A gearmotor's tail sticks out through the sheet cover of a drive box on a robot arm. It needs a protecting cap, which also lets out the exhaust air of the vacuum ejectors in the box. Positions are from the motor's axis on the cover's outer face.

1. The tail is 38 mm across and stands 24 mm proud, in a 46 mm hole. In the hole and for the first 2 mm above it, it is 40 mm across. Exhaust air comes out around it and must not be trapped.
2. The cover is 1.5 mm thick. Its four M4 clearance holes lie at x ±31, y −38 and y 18; the screws come from inside.
3. A silencer with a G1/8 thread, 5 mm long, must fit in the side that faces +y.
4. The arm works near hot moulds and may be knocked in handling.

Number needed: 40 a year.

The cap has to hold screws from below, a pipe thread in its side and an occasional knock. Milled 6061-T6 does all three in one piece, and 40 a year would not pay for a mould.

It is 76 mm square and 34 mm high, centred on the screws, so the motor's axis lies 10 mm off its middle. The hollow measures 52 × 69 mm and is 31.5 mm deep. Around the tail it leaves 7 mm at the sides, 5.5 mm at the nearest end and 7.5 mm above, and beside the tail's 40 mm foot still 6 mm and 4.5 mm, so air can flow to the outlet.

The walls differ on purpose. Two are 12 mm thick and take the M4 threads, 8 mm deep. The other two are 3.5 mm. One of these carries the G1/8 thread, which gets nearly four turns, enough for a silencer without pressure behind it. The top is 2.5 mm thick, and the outer corners are rounded by 8 mm.

The model, in build123d:

```python
"""Motor cap.

The origin is the cap's middle on the cover's outer face, so the motor's axis is at y = 10. The cap stands out towards -z.
"""

import math
from collections import namedtuple
from build123d import *

X, Y, Z = Vector(1, 0, 0), Vector(0, 1, 0), Vector(0, 0, 1)
CUT = Mode.SUBTRACT
BOTH = (1, -1)
PITCH = {3: 0.5, 4: 0.7, 5: 0.8, 6: 1, 8: 1.25, 16: 2}
G18 = 9.73
G18_PITCH = 0.907
DRILL_POINT = 118
MOTOR_CAP = 76
MOTOR_CAP_H = 34
MOTOR_CAP_HOLES = (62, 56)
Drilling = namedtuple("Drilling", "kind at along d depth blind pitch sink counterbore screw", defaults=(False, 0, 0, None, 0))


def at(origin, z=Z, x=None):
    """A place whose z points along z."""
    return Location(Plane(origin, x_dir=x or (Y if abs(z.X) > 0.9 else X), z_dir=z))


def grid(wide, long, z=0, x=0, y=0):
    return [(x + i * wide / 2, y + j * long / 2, z) for i in BOTH for j in BOTH]


def tapped(points, along, m, depth, blind=False, pitch=0):
    return [Drilling("tap", Vector(p), along, m, depth, blind, pitch or PITCH[m]) for p in points]


def pilot(hole):
    """Diameter and full depth of the drill that goes first."""
    if hole.kind == "tap":
        return round(hole.d - hole.pitch + 0.01, 1), hole.depth + 3 * hole.pitch * hole.blind
    if hole.kind == "ream":
        return round(hole.d) - (0.2 if hole.d > 6 else 0.1), hole.depth + hole.blind
    return hole.d, hole.depth


def point_length(d):
    return d / 2 / math.tan(math.radians(DRILL_POINT / 2))


def half_section(profile):
    """The sketch of a round piece from (diameter, z) corners."""
    return Face(Wire.make_polygon([(d / 2, 0, z) for d, z in profile]))


def drill(holes):
    """Cuts holes into the part being built."""
    cutters = []
    for h in holes:
        rim = [(h.d, 0)]
        if h.sink:
            rim = [(h.sink, 0), (h.d, (h.sink - h.d) / 2)]
        if h.counterbore:
            rim = [(h.counterbore[0], 0), h.counterbore, (h.d, h.counterbore[1])]
        floor = [(0, h.depth)]
        if h.blind and h.kind != "bore":
            d, depth = pilot(h)
            floor = [(d, h.depth), (d, depth)] * (d < h.d) + [(0, depth + point_length(d))]
        cutters.append(at(h.at, h.along) * Solid.revolve(half_section([(0, 0), *rim, (h.d, h.depth), *floor]), 360, Axis.Z))
    add(cutters, mode=CUT)


MOTOR_CAP_VENT = tapped([(0, MOTOR_CAP / 2, -MOTOR_CAP_H / 2)], -Y, G18, 3.5, pitch=G18_PITCH)  # lets the ejectors' air out
MOTOR_CAP_TAPS = tapped(grid(*MOTOR_CAP_HOLES), -Z, 4, 8, True)

with BuildPart() as part:
    with BuildSketch():
        RectangleRounded(MOTOR_CAP, MOTOR_CAP, 8)
    extrude(amount=-MOTOR_CAP_H)
    with BuildSketch():
        RectangleRounded(52, MOTOR_CAP - 7, 10)
    extrude(amount=2.5 - MOTOR_CAP_H, mode=CUT)
    drill(MOTOR_CAP_TAPS + MOTOR_CAP_VENT)

result = part.part
```
